Background: a flooded thruster has a 5 mm propeller shaft in plastic bushes. When it runs astern, something on the shaft's front end must bear on the front bush and stop the shaft from pulling through.

Requirements, measured along the shaft from the bush's face:
- Shaft: 4.95 mm across, ends 6.5 mm from the bush. A flat, 2.2 mm from the shaft's axis and 4.4 mm long, is centred at 3.1 mm.
- Bush flange: 11 mm outside, bore edge 5.6 mm.
- Thrust 30 N at 3,000 rpm, lubricated by fresh or sea water with some grit.
- End play of 0.2 mm, set at assembly; removable for service.
- A key reaches it only from the side, through a 3.8 mm hole in line with the flat.
- Stay within 17 mm diameter: the stator's fixed terminal post stands beside it, 8.67 mm from the shaft's axis.
- 300 a year.

It runs wet against plastic, so I choose 316 stainless, turned from bar. The thrust face and the bore are cut in one chucking, which keeps the face square to the shaft.

The face overlaps the bush's flange from 5.6 to 11 mm, about 70 mm², so 30 N presses with 0.43 MPa. The collar is 6 mm wide, which leaves the shaft's end just proud of it.

One M3 set screw in the middle of the width clamps on the flat. The flat is 1.4 mm longer than the screw is wide, so the collar can slide to set the end play before the screw is tightened. At 13 mm outside the wall is 4 mm. A 4 mm screw standing on the flat then ends 0.3 mm below the surface, and nothing sticks out as it turns.

The model, in build123d:

```python
"""Shaft collar. Takes the thrust astern on its face at z = 6, which lies toward the bush; z = 0 is the far face"""

from build123d import *

SHAFT_D = 5
COLLAR_D = 13
COLLAR_W = 6
UP = (Align.CENTER, Align.CENTER, Align.MIN)


def half_section(points):
    """A turned piece's section from (diameter, z) points."""
    with BuildSketch(Plane.XZ) as section:
        Polygon(*[(d / 2, z) for d, z in points], align=None)
    return section.sketch


def spokes(radius, z, first=0):
    """Four places round the thruster's axis, each with z pointing outward."""
    return [Rot(0, 0, first + 90 * k) * Location((radius, 0, z), (0, 90, 0)) for k in range(4)]


with BuildPart() as collar:
    revolve(half_section([(SHAFT_D, 0), (COLLAR_D - 0.6, 0), (COLLAR_D, 0.3), (COLLAR_D, COLLAR_W - 0.3), (COLLAR_D - 0.6, COLLAR_W),
                          (SHAFT_D + 0.6, COLLAR_W), (SHAFT_D, COLLAR_W - 0.3)]), Axis.Z)
    with Locations(spokes(0, COLLAR_W / 2)[0]):
        Cylinder(1.5, COLLAR_D, align=UP, mode=Mode.SUBTRACT)

result = collar.part
```
